Three small brushed motors in each floor robot need a first gear, the same for all, which makes 300,000 a year. It sits on a 2 mm knurled shaft and drives a PA6 wheel of 34 teeth, module 0.6, 20° pressure angle, profile shift −0.3 and 3 mm face, at a centre distance of 13.8 mm. Measured from the motor's face, a boss ends at 1.6 mm, the wheel's face begins at 2.4 to 2.6 mm, and the shaft ends at 6.0 to 6.4 mm. The current limit holds the torque to 7.8 mN m, at 5,000 to 6,000 rpm, in a closed case.

The centre distance fixes the tooth count: 2 × 13.8 / 0.6 = 46, less 34, leaves 12. Twelve teeth would normally be undercut at the root. The mate's shift of −0.3 calls for +0.3 here, just above the 0.298 that avoids it.

I mould it in acetal, which runs quietly and wears little against PA6, and at 300,000 a year a multi-cavity mould costs little per gear. The tooth load is 7.8 / 3.6 = 2.2 N, only a few MPa at the root. The length is 3.4 mm, so the 3 mm wheel stays fully in mesh with 0.2 mm to spare at each side. A plain 1.95 mm bore presses onto the knurl, and about 2 mm of material remains between bore and tooth root to hold that press.

CAD program (CadQuery, mm):

```python
"""Motor pinion. z = 0 is its end toward the motor, 2.2 to 2.4 from the motor's face: 0.2 before the wheel's face begins."""

import math
import cadquery as cq


def polar(radius, angle):
    return radius * math.cos(math.radians(angle)), radius * math.sin(math.radians(angle))


MODULE = 0.6
PINION = 12
SHIFT = 0.3
BACKLASH = 0.12
FACE = 3
PINION_BORE = 1.95


def gear_outline(module, teeth, shift):
    """Involute teeth of 20 degrees, the first on +x."""
    pressure, pitch = math.radians(20), module * teeth / 2
    base, tip, root = pitch * math.cos(pressure), pitch + module * (0.95 + shift), pitch - module * (1.25 - shift)
    involute = lambda a: math.tan(a) - a
    width = (math.pi / 2 + 2 * shift * math.tan(pressure) - BACKLASH / 2 / module) / teeth + involute(pressure)
    half = lambda r: math.degrees(width - involute(math.acos(min(base / r, 1))))
    at = lambda r, way, tooth: polar(r, 360 * tooth / teeth + way * half(r))
    middle = (2 * base + tip) / 3 + 0.1

    outline = cq.Workplane("XY").moveTo(*at(root, -1, 0))
    for k in range(teeth):
        if k > 0:
            outline = outline.lineTo(*at(root, -1, k))
        outline = (
            outline.lineTo(*at(base, -1, k))
            .threePointArc(at(middle, -1, k), at(tip, -1, k))
            .lineTo(*at(tip, 1, k))
            .threePointArc(at(middle, 1, k), at(base, 1, k))
            .lineTo(*at(root, 1, k))
        )
    return outline.close()


result = (
    gear_outline(MODULE, PINION, SHIFT)
    .extrude(FACE + 0.4)
    .faces(">Z")
    .workplane(origin=(0, 0, 0))
    .hole(PINION_BORE)
)
```
